The lower half of a hovering ball's cage guards the vanes and is what the ball lands on. z = 0 is the equator, upward positive.

- A vane rim lies on it at z -0.55, 1.1 mm thick, radius 62.2. Four 1.4 mm tapping screws come down through it at radius 56.3, angles 73° + 90°k, to z -3.45. It has 1.1 mm locating holes at radius 60.7, 31° + 90°k, which go on through the upper cage to z 1.85.
- The rim's hoop reaches radius 57.6 down to z -2.4, with 4.2 mm gaps at the screws. Below that the vanes keep within 57.2 mm of the centre.
- Two pod feet stand at radius 18.2, angles 112.5° and 292.5°, shoulders at z -52.5, with 1.5 mm pins to be headed underneath, 2.5 mm across and 0.5 mm high.
- The ball parks on a flat floor at z -57.35, radii 16 to 19.6.
- The rotor's air leaves downward through it.
- A 35 g ball falls 1 m on to it.
- 200,000 a year.

Air must get out and a fall must be taken, so this is an open lattice: eight ribs, 1.74 x 1.55 mm, from a flange at the equator to a ring at the bottom, tied by one ring between them. I mould it in PP, which is light and bends before it cracks. A fall from 1 m brings 0.34 J; a hard knock can still bend a rib, and thicker ribs would weigh on the flight.

Ribs and middle ring have hexagonal sections with their side ridges on the parting surface, so both mould halves draw straight along the axis without slides.

The bottom ring spans radii 16.75 to 19.05 and stands on the parking floor. Two sockets on it take the pod's feet. They are sunk underneath, so that the pins' heads don't touch the floor.

The screws lie inside the 1.3 mm flange, on lugs with bosses 3.2 mm deep, and a fin ties each boss to the flange. Four 0.9 mm pegs clock the layers.

The model, in build123d:

```python
"""Lower cage."""

from math import acos, asin, degrees, radians, sqrt, tan
from build123d import *

DRAFT = 0.7  # degrees, on hidden walls and posts
SLOPE = tan(radians(DRAFT))
PLAY = 0.2  # on the diameter of moulded running and slip fits
BALL_PILOT = 1.1
RIBS, RIB_START = 8, 22.5
BAND_T = 1.1
FLANGE_T, FLANGE_INSET = 1.3, 0.1
LOWER = dict(side=-1, radius=58.6, centre=0.55, rib=(1.9, 1.55), flange=61.3, pole_r=17.9, pole_d=2.0, ring_r=47.8, ring=(2.4, 1.2))
LUG_R = 56.3
LUG_D = 3.6
LUG_ANGLE = 73
LUG_BOSS_H = 3.2
GUSSET_R, GUSSET_T = 60.6, 0.8  # from each lug's boss out on to the flange
PEG_R, PEG_D, PEG_ANGLE = 60.7, 0.9, 31  # pegs that clock the three layers
STRUT_ANGLE = 112.5
STRUT_FOOT = (18.2, -51.5)
SOCKET_D = 3.3
SOCKET_TOP = -52.5
SOCKET_BASE = -56.8
FOOT_PIN_D = 1.5
FOOT_HEAD_D = 2.5


def on_sphere(half, r):
    """Height of a cage half's bars at the radius r."""
    return half["side"] * (half["centre"] + sqrt(half["radius"] ** 2 - r**2))


def section(points, plane=Plane.XZ):
    """A polygon on a plane."""
    return Face(Wire.make_polygon([plane.from_local_coords(p) for p in points]))


def post(d, z0, z1, at=(0, 0), slope=SLOPE):
    """A drafted round post, d across at z0 and slimmer toward z1."""
    return Solid.make_cone(d / 2, d / 2 - abs(z1 - z0) * slope, abs(z1 - z0), Plane((*at, z0), z_dir=(0, 0, z1 - z0)))


def lead_in(d, z, way, at=(0, 0)):
    """The countersink at the mouth z of a bore that runs up (way = 1) or down (-1) from it."""
    return post(d + 0.4, z, z + 0.4 * way, at, 0.6)


def rod(d, start, end):
    way = Vector(end) - Vector(start)
    return Solid.make_cylinder(d / 2, way.length, Plane(start, z_dir=way))


def meridian_bar(size, radius, centre, side, end, skew=0.0):
    """A bar that curves about the y axis from the equator to the latitude end. Its section is a
    hexagon, whose two rounded side ridges lie on the sphere where the mould parts; skew stays 0 here."""
    axis, w, t = Axis((0, 0, centre), (0, -side, 0)), size[0] / 2, size[1] / 2
    with BuildSketch(Plane.XY.offset(centre)) as start:
        Polygon(*[(radius + u - skew * n, n) for u, n in ((0, -w), (t, -0.42 * w), (t, 0.42 * w), (0, w), (-t, 0.42 * w), (-t, -0.42 * w))], align=None)
        fillet(vertices().filter_by(lambda v: abs(v.Y) > 0.9 * w), 0.35)
    return Solid.revolve(start.sketch.face().rotate(axis, -3), end + 3, axis)


def lug_outline(reach):
    """A screw lug on +x, which runs out to the radius reach."""
    with BuildSketch() as outline:
        with Locations((LUG_R, 0)):
            Circle(LUG_D / 2)
            Rectangle(reach - LUG_R, LUG_D, align=(Align.MIN, Align.CENTER))
    return outline.sketch


def lug_gusset(side, height):
    """A fin from the boss of the lug on +x, which is so high, out on to the flange."""
    foot, top, knee = [side * (BAND_T / 2 + h) for h in (FLANGE_T - 0.2, height, FLANGE_T + 0.3)]
    root = LUG_R + LUG_D / 2 - 0.5
    return Solid.extrude(section([(root, foot), (GUSSET_R, foot), (GUSSET_R, knee), (root + 0.8, top), (root, top)], Plane.XZ.offset(GUSSET_T / 2)), (0, GUSSET_T, 0))


def cage_lattice(half):
    """Flange, ribs, latitude ring and polar ring of one half."""
    side, radius, face = half["side"], half["radius"], half["side"] * BAND_T / 2
    rib = meridian_bar(half["rib"], radius, side * half["centre"], side, degrees(acos(half["pole_r"] / radius)))
    with BuildPart() as lattice:
        with BuildSketch(Plane.XY.offset(face)):
            Circle(half["flange"])
            Circle(radius - FLANGE_INSET, mode=Mode.SUBTRACT)
        extrude(amount=side * FLANGE_T)
        with BuildSketch(Plane.XZ):
            with Locations((half["pole_r"], on_sphere(half, half["pole_r"]))):
                SlotOverall(half["pole_d"] + 0.3, half["pole_d"])
            # The latitude ring is a rounded hexagon along the sphere, which both mould halves draw from
            with Locations(Location((half["ring_r"], on_sphere(half, half["ring_r"])), -side * degrees(asin(half["ring_r"] / radius)))):
                w, t = half["ring"][0] / 2 + 0.2, half["ring"][1] / 2
                Polygon((-w, 0), (-0.2 * w, -t), (0.2 * w, -t), (w, 0), (0.2 * w, t), (-0.2 * w, t), align=None)
            corners = vertices().filter_by(lambda v: v.X > 2 * half["pole_r"]).sort_by(Axis.Y)
            fillet([corners[0], corners[-1]], 0.25)
        revolve(axis=Axis.Z)
        with PolarLocations(0, RIBS, RIB_START):
            add(rib)
        split(bisect_by=Plane.XY.offset(face), keep=Keep.TOP if side > 0 else Keep.BOTTOM)
    return lattice.part


face, lattice, lug = -BAND_T / 2, cage_lattice(LOWER), lug_outline(LOWER["radius"] + 0.6)
with BuildPart() as cage:
    add(lattice)
    with BuildSketch(Plane.XY.offset(face)):
        with PolarLocations(0, 4, LUG_ANGLE):
            add(lug)
    extrude(amount=-FLANGE_T)
    with PolarLocations(0, 4, LUG_ANGLE):
        add(lug_gusset(-1, LUG_BOSS_H))
    with PolarLocations(LUG_R, 4, LUG_ANGLE):
        add(post(LUG_D - 0.2, face, face - LUG_BOSS_H))
        Cylinder(BALL_PILOT / 2, 4 * LUG_BOSS_H, mode=Mode.SUBTRACT)
    with PolarLocations(PEG_R, 4, PEG_ANGLE):
        add(post(PEG_D, face, face + BAND_T + FLANGE_T, slope=3 * SLOPE))
    # Sockets for the feet of the pod's struts, sunk for the heads of their pins
    with PolarLocations(STRUT_FOOT[0], 2, STRUT_ANGLE):
        add(post(SOCKET_D, SOCKET_BASE, SOCKET_TOP))
        add(post(FOOT_PIN_D + PLAY, SOCKET_TOP, SOCKET_BASE), mode=Mode.SUBTRACT)
        add(lead_in(FOOT_PIN_D + PLAY, SOCKET_TOP, -1), mode=Mode.SUBTRACT)
        add(rod(FOOT_HEAD_D + PLAY, (0, 0, SOCKET_BASE), (0, 0, SOCKET_BASE - 1)), mode=Mode.SUBTRACT)

result = cage.part
```
